The right hinge of a robot's lid needs a cover that turns with the lid. Datum: x = 0 on the middle line, right is negative; y negative forward; z from the ground. The hinge axis runs along x at y -214, z 618.

- A fixed barrel of 35 mm radius ends at x -110. The ear continues its shape.
- Inside, turning with the ear: a lid arm at x -120 to -128 with a head of 24 mm radius, then a 44 mm hub flange, with screw heads out to x -134.2. The hub must come out sideways for service.
- A 52 mm cap, with a spigot of 45.6 mm, closes the outer face, which lies at x -149.
- The lid's seat passes through y -160, z 590 and rises 6.5 degrees to the rear. Two 2.9 mm tapping screws come up through it at x -140.5, near y -222 and -192.
- The fixed nose lies ahead, along a seam that leans 28 degrees from upright.

Rain and hands only. We build 100 a year.

Seen from the side, the ear is an arc of 35 mm radius about the hinge, so it lines up with the barrel whether the lid is open or shut. It starts at x -111, which leaves a 1 mm gap. The front flank follows the 28 degree seam and the rear one splays 14 degrees on to the lid.

It is a hollow shell with 2.5 mm walls and a 7 mm outer face, open toward the barrel and below, where the lid arm comes in. Printing in PA12 suits one of each hand a robot, and paint matches it to the lid.

The outer face has a 46 mm hole, so the 44 mm hub flange passes straight out. A recess 2 mm deep and 55 mm across takes the cap. A 6 mm bevel softens the rim.

Two 9 mm square posts stand on the seat with 2.3 mm pilot holes. They lie outside the hub's screw heads. Their screws enter from under the lid, so none shows, and with the lid open the ear comes off to bare the hub.

The model, in CadQuery:

```python
"""Right ear."""

from math import cos, radians, sin, tan
import cadquery as cq

SEAM = 1  # gap between panels
BOND = 0.15  # gap between the ear and the lid's seat
HINGE_Y, HINGE_Z, BARREL_R, SEAM_SLOPE = -214, 618, 35, 28
BARREL_HALF, EAR_X, EAR_CAP_D, EAR_BEVEL = 110, 149, 52, 6
COVER = 2.5
SEAT_Y = -160
SEAT_Z = 590
SEAT_SLOPE = 6.5
EAR_SCREW_X, EAR_SCREW_Y = 140.5, (-222, -192)  # with the lid open, an ear comes off to bare its hub
UP = (True, True, False)


def slope(degrees):
    return tan(radians(degrees))


def at_x(x):
    """Workplane with y across and z up; it extrudes toward +x."""
    return cq.Workplane("YZ", origin=(x, 0, 0))


def seam_y(z, gap=0.0):
    """The slanted seam between lid and nose touches the front of the hinge barrel."""
    return HINGE_Y - (BARREL_R + gap) / cos(radians(SEAM_SLOPE)) + (HINGE_Z - z) * slope(SEAM_SLOPE)


SEAT = cq.Plane(origin=(0, SEAT_Y, SEAT_Z), xDir=(1, 0, 0), normal=(0, -slope(SEAT_SLOPE), 1))


def ear_screws():
    """Places on the seat; z looks up."""
    return cq.Workplane(SEAT).pushPoints([(EAR_SCREW_X, y - SEAT_Y) for y in EAR_SCREW_Y])


def ear_outline(x, inset=0.0):
    """Round over the hinge, with one flank in the seam and one splayed to the rear."""
    r, splay = BARREL_R - inset, 14
    front = (HINGE_Y - r * cos(radians(SEAM_SLOPE)), HINGE_Z - r * sin(radians(SEAM_SLOPE)))
    rear = (HINGE_Y + r * cos(radians(splay)), HINGE_Z + r * sin(radians(splay)))
    return (
        at_x(x)
        .moveTo(*front)
        .threePointArc((HINGE_Y, HINGE_Z + r), rear)
        .lineTo(rear[0] + (rear[1] - 570) * slope(splay), 570)
        .lineTo(seam_y(570, -inset), 570)
        .close()
    )


def make_left_ear():
    inner = BARREL_HALF + SEAM
    ear = ear_outline(inner).extrude(EAR_X - inner)
    ear = ear.faces(">X").edges("not <Z").chamfer(EAR_BEVEL)
    ear = ear.cut(ear_outline(inner, COVER).extrude(EAR_X - inner - EAR_BEVEL - 1))
    ear = (
        ear.copyWorkplane(at_x(EAR_X))
        .pushPoints([(HINGE_Y, HINGE_Z)])
        .cboreHole(EAR_CAP_D - 6, EAR_CAP_D + 3, 2, EAR_BEVEL + 2)
    )
    ear = ear.union(ear_screws().box(9, 9, 8.5, centered=UP))
    ear = ear.cut(ear_screws().circle(1.15).extrude(7.3))
    above_seat = cq.Workplane(SEAT).workplane(offset=BOND).rect(400, 400).extrude(200)
    return ear.intersect(above_seat)


result = make_left_ear().mirror("YZ")
```
